A switch inside a cabinet is worked by a lever outside. Its drive sleeve comes through a 42 mm cut-out in the side wall, and we need a cover for what remains open: with the lever on, a 2.5 mm wire must not get in.

Taking the wall's outer face and the sleeve's axis as datum, the sleeve is 25.4 mm across and its mouth stands 6.4 mm out. The lever's hub, 26.6 mm across, has its shoulder at 6.6 mm. Both turn 45 degrees each way and must not rub. The wall may stand 2 mm nearer the switch or 2 mm further out. The wall has three M4 holes, evenly spaced on a 49 mm circle. Indoor air, 50,000 a year.

A flat plate would close the cut-out but leave a groove more than 5 mm wide between wall and lever. So I dish it: a cone from 41 mm to a 30 mm crown lifts the middle by 5.2 mm. With the sheet's 1.21 mm, the crown ends 6.4 mm out, just under the lever's shoulder.

The bore is 27.4 mm, larger than both sleeve and lever hub, so the flange can slide along either when the wall stands nearer or further. Round the sleeve it leaves 1 mm, or 2 on one side if it sits fully off centre, which keeps a 2.5 mm wire out. Round the lever's hub it leaves 0.4 mm. The 4.5 mm screw holes let the flange sit 0.25 mm off centre on its M4 screws, which still leaves 0.15 mm beside the hub with the wall 2 mm further out. A 27 mm bore would give the hub only 0.2 mm all round, and it could rub.

The rim is 58 mm across and has three 4.5 mm holes on the 49 mm circle. Soft DC01 steel suits the shallow draw. It is blanked, drawn and pierced, with 1.5 mm inside radii at the bends, then zinc-plated for indoor air.

The model, in FreeCAD:

```python
"""Wall flange, drawn with Z toward the wall: the crown's outer face lies at Z = 0, the wall's outer face at Z = 6.41."""

import FreeCAD as App
import Part
from FreeCAD import Vector
import math

FLANGE_T, FLANGE_D, CONE_D, CROWN_D, CONE_H, CONE_R = 1.21, 58, 41, 30, 5.2, 1.5
FLANGE_HOLE = 4.5
FLANGE_CIRCLE = 49
FLANGE_BORE = 27.4  # passes the sleeve with the wall 2 nearer, and the lever's hub with the wall 2 further and the flange 0.25 off centre


def polar(r, angle):
    return App.Rotation(Vector(0, 0, 1), angle).multVec(Vector(r, 0, 0))


def outline(corners):
    points = [Vector(x, 0, z) for x, z, r in corners]
    bends = []
    for i, (x, z, r) in enumerate(corners):
        p = points[i]
        if r == 0:
            bends.append([p])
            continue
        u = (points[i - 1] - p).normalize()
        v = (points[(i + 1) % len(points)] - p).normalize()
        half = u.getAngle(v) / 2
        reach = r / math.tan(half)
        middle = p + (u + v).normalize() * (r / math.sin(half) - r)
        bends.append([p + u * reach, middle, p + v * reach])

    edges = []
    for i, bend in enumerate(bends):
        edges.append(Part.LineSegment(bends[i - 1][-1], bend[0]).toShape())
        if len(bend) == 3:
            edges.append(Part.Arc(*bend).toShape())
    return Part.Face(Part.Wire(edges))


def flange_dish(rim=FLANGE_D / 2):
    slant = math.tan(math.atan(2 * CONE_H / (CONE_D - CROWN_D)) / 2)
    faces = [[(0, t), (CROWN_D / 2 - t * slant, t), (CONE_D / 2 - t * slant, CONE_H + t), (rim, CONE_H + t)] for t in (0, FLANGE_T)]
    radii = [0, CONE_R + FLANGE_T, CONE_R, 0, 0, CONE_R + FLANGE_T, CONE_R, 0]
    profile = outline([(*point, r) for point, r in zip(faces[0] + faces[1][::-1], radii)])
    return profile.revolve(Vector(0, 0, 0), Vector(0, 0, 1), 360)


FLANGE_HOLES = [(FLANGE_BORE, 0, 0), *((FLANGE_HOLE, *tuple(polar(FLANGE_CIRCLE / 2, 120 * k))[:2]) for k in range(3))]

flange = flange_dish()
for d, x, y in FLANGE_HOLES:
    flange = flange.cut(Part.makeCylinder(d / 2, 4 * CONE_H, Vector(x, y, -2 * CONE_H)))

result = flange
Part.show(result)
```
